A sweep gearbox hangs on the back of a fan motor; this is its housing, open at the top, and it must keep its gears in grease. Sizes count from the motor's shaft axis and the rear face of the motor's iron. The bearing bracket has a 13 mm hub that ends at 16 mm, and faces at 5.6 mm where two M4 bolts come through, 24 mm to each side. The shaft's worm is centred at 36 mm. There a worm wheel with a 14.6 mm hub turns on an upright axis 14.6 mm to the right, its underside 2.5 mm below the shaft; its spindle stands on a 2.5 mm pin. A crank gear, 36.7 mm across, turns 6.4 mm to the left, its underside at -13.5 mm and its crank at -27. A link pulls on that crank with 11 N, 36 mm below the shaft. The fan's shell leaves 80 mm of width and 70 mm of depth, and can support the rear end. 40,000 a year.

Gear centres have to hold while the link pulls, so the housing is zinc, die-cast with 1.5 mm walls: a tub 63 mm wide, 44 deep and 28 high.

It locates on the motor itself. A 13.05 mm hole fits the bracket's hub, and two pillars reach forward to the bolts, which so clamp bracket and case together. A tongue at the rear, 14 by 2 mm, rests in the shell, so the case doesn't hang on the motor alone.

The crank's bearing is a 13 mm long tube through the floor, since the link pulls below it. Its bore steps from 8 to 7 mm. A ring on the floor carries the wheel's hub and is cut away where the crank gear passes.

Cast bores need draft, so they are cored small, and gear centres and bolt holes are finished in a jig. Two cast pins on top place the lid, which guides the spindle's upper end.

CAD program (build123d, mm):

```python
"""Gear case. x and z count from the motor's shaft axis, x to the right as seen from the fan's front, z up.
y runs rearward, and the rear face of the motor's iron is at y = 30. As cast, its bores are cored small"""

from math import asin, cos, degrees, pi, radians
from build123d import *

DRAFT = 1.0
BOSS_D = 6.0
PILOT_D = 2.3
STACK_Y = 14
STACK_T = 16
MOTOR_BOLTS = 48
BRIDGE_TOP = 5.6
HUB_D = 13
LUG_D = 9
WORM_MODULE = 0.5
WORM_PITCH_D = 4
WHEEL_TEETH = 50
GEAR_Y = 66
SPUR_MODULE = 0.6
PINION_TEETH = 10
GEAR_TEETH = 60
HELIX = degrees(asin(WORM_MODULE / WORM_PITCH_D))  # the worm's lead angle, and the wheel's helix; both right-handed
WORM_LEAD = pi * WORM_MODULE / cos(radians(HELIX))
WHEEL_PITCH_D = WHEEL_TEETH * WORM_LEAD / pi
SPINDLE_X = (WORM_PITCH_D + WHEEL_PITCH_D) / 2
CRANK_X = SPINDLE_X - SPUR_MODULE * (PINION_TEETH + GEAR_TEETH) / 2
CASE_W, CASE_FRONT, CASE_REAR, CASE_TOP, CASE_FLOOR, CASE_WALL = 63, 44, 88, 9, -19, 1.5
LID_SCREWS, LID_T, TONGUE = [(s * 34, GEAR_Y) for s in (-1, 1)], 1.6, (14, 9, 2)
LID_PINS = [(x, y + 6) for x, y in LID_SCREWS]
LID_PIN_D = 2.5
WHEEL_HALF = 2.5
WHEEL_HUB_D = 14.6
PINION_LOW = -17
SPINDLE_COLLAR = (10, 1.2)  # diameter and thickness of the spindle's collar under the wheel; the ring's bore clears it
DOWEL_D = 2.5
DOWEL_Z = -22
GEAR_Z = -13.5
GEAR_SHAFT_D = 7
CRANK_Z = -27
GEAR_NECK_D, GEAR_LAND = 8, 3
CUT = Mode.SUBTRACT


def level(z):
    """The plane z; it looks up."""
    return Plane.XY.offset(z)


def across(y):
    """The plane y, with x and z as its axes; it looks forward."""
    return Plane.XZ.offset(-y)


def pair(x, y=0):
    return [(-x, y), (x, y)]


def circles(plane, d, spots=((0, 0),), bore=0):
    with BuildSketch(plane) as sketch:
        with Locations(*spots):
            Circle(d / 2)
            if bore:
                Circle(bore / 2, mode=CUT)
    return sketch.sketch


def bars(plane, w, h, spots=((0, 0),), r=0):
    with BuildSketch(plane) as sketch:
        with Locations(*spots):
            RectangleRounded(w, h, r) if r else Rectangle(w, h)
    return sketch.sketch


def drafted(sketch, depth, draft=DRAFT, mode=Mode.ADD):
    """Extrudes a sketch with draft: its walls lean in on the way, or out if the draft is negative."""
    solids = []
    for face in sketch.faces():
        way = face.normal_at() * (1 if depth > 0 else -1)
        solid = Solid.extrude(face, way * abs(depth))
        walls = [f for f in solid.faces() if abs(f.normal_at().dot(way)) < 0.5]
        solids.append(solid.draft(walls, Plane(face.center(), z_dir=way), draft))
    add(solids, mode=mode)


def case_plan(z, inset=0.0):
    with BuildSketch(level(z)) as sketch:
        with Locations((0, (CASE_FRONT + CASE_REAR) / 2)):
            Rectangle(CASE_W - 2 * inset, CASE_REAR - CASE_FRONT - 2 * inset)
        fillet(sketch.vertices().group_by(Axis.Y)[-1], 13 - inset)
        fillet(sketch.vertices().group_by(Axis.Y)[0], 3 - inset)
    return sketch.sketch


cast = False

floor, seat = CASE_FLOOR + CASE_WALL, STACK_Y + STACK_T + BRIDGE_TOP
crank, spindle, bolts = [(CRANK_X, GEAR_Y)], [(SPINDLE_X, GEAR_Y)], pair(MOTOR_BOLTS / 2)
with BuildPart() as rest:  # carries the worm wheel
    drafted(circles(level(-WHEEL_HALF - 0.1), WHEEL_HUB_D + 0.4, spindle, SPINDLE_COLLAR[0] + 1.6), floor + WHEEL_HALF - 0.5, -1.5)
    drafted(circles(level(floor - 1), SPUR_MODULE * GEAR_TEETH + 2.2, crank), -floor, -1.5, CUT)
with BuildPart() as hollow:
    drafted(case_plan(CASE_TOP, CASE_WALL), floor - CASE_TOP)
    fillet(hollow.edges().group_by(Axis.Z)[0], 0.6)
with BuildPart() as case:
    drafted(case_plan(CASE_TOP), CASE_FLOOR - CASE_TOP)
    fillet(case.edges().group_by(Axis.Z)[0], 1.5)
    drafted(circles(level(CASE_TOP), BOSS_D + 0.6, LID_SCREWS), -8, 1.5)
    drafted(bars(level(CASE_TOP), 6, 7, [(x - 0.6 * x / abs(x), y - 1) for x, y in LID_PINS], 1.5), -2, 1.5)
    drafted(circles(level(CASE_TOP), LID_PIN_D, LID_PINS), LID_T, 2)  # place the lid, and so the spindle
    drafted(bars(level(CASE_TOP), TONGUE[0], TONGUE[1] + 1, [(0, CASE_REAR + (TONGUE[1] - 1) / 2)]), -TONGUE[2], 1.5)
    drafted(circles(across(seat), LUG_D - 1, bolts), seat - CASE_FRONT - 1, -1.5)
    add(hollow.part, mode=CUT)
    add(rest.part)
    for end in (GEAR_Z - 0.1, CRANK_Z + 0.2):
        drafted(circles(level(CASE_FLOOR), GEAR_NECK_D + 3.6, crank), end - CASE_FLOOR, 1.5)
    for end in (PINION_LOW, DOWEL_Z):
        drafted(circles(level(CASE_FLOOR), DOWEL_D + 3, spindle), end - CASE_FLOOR, 1.5)
    drafted(circles(level(CASE_TOP), PILOT_D + 0.35, LID_SCREWS), -8, 0.8, CUT)
    extrude(circles(across(CASE_FRONT - 1), HUB_D + 0.05), -3.2, mode=CUT)  # pilots on the motor's bracket
    if cast:
        drafted(circles(level(GEAR_Z), GEAR_SHAFT_D - 0.4, crank), CRANK_Z - GEAR_Z, 1.5, CUT)
        drafted(circles(across(seat), 3, bolts), seat - CASE_FRONT - 2.2, 1.5, CUT)
    else:
        extrude(circles(level(GEAR_Z), GEAR_SHAFT_D, crank), CRANK_Z - GEAR_Z, mode=CUT)
        extrude(circles(level(GEAR_Z), GEAR_NECK_D, crank), CRANK_Z + GEAR_LAND + 0.3 - GEAR_Z, mode=CUT)
        drafted(circles(level(CRANK_Z + GEAR_LAND + 0.3), GEAR_NECK_D, crank), -0.4, 59, CUT)  # the drill's point
        extrude(circles(level(PINION_LOW), DOWEL_D, spindle), DOWEL_Z - PINION_LOW, mode=CUT)
        extrude(circles(across(seat), 4, bolts), seat - CASE_FRONT - 2.2, mode=CUT)

result = case.part
```
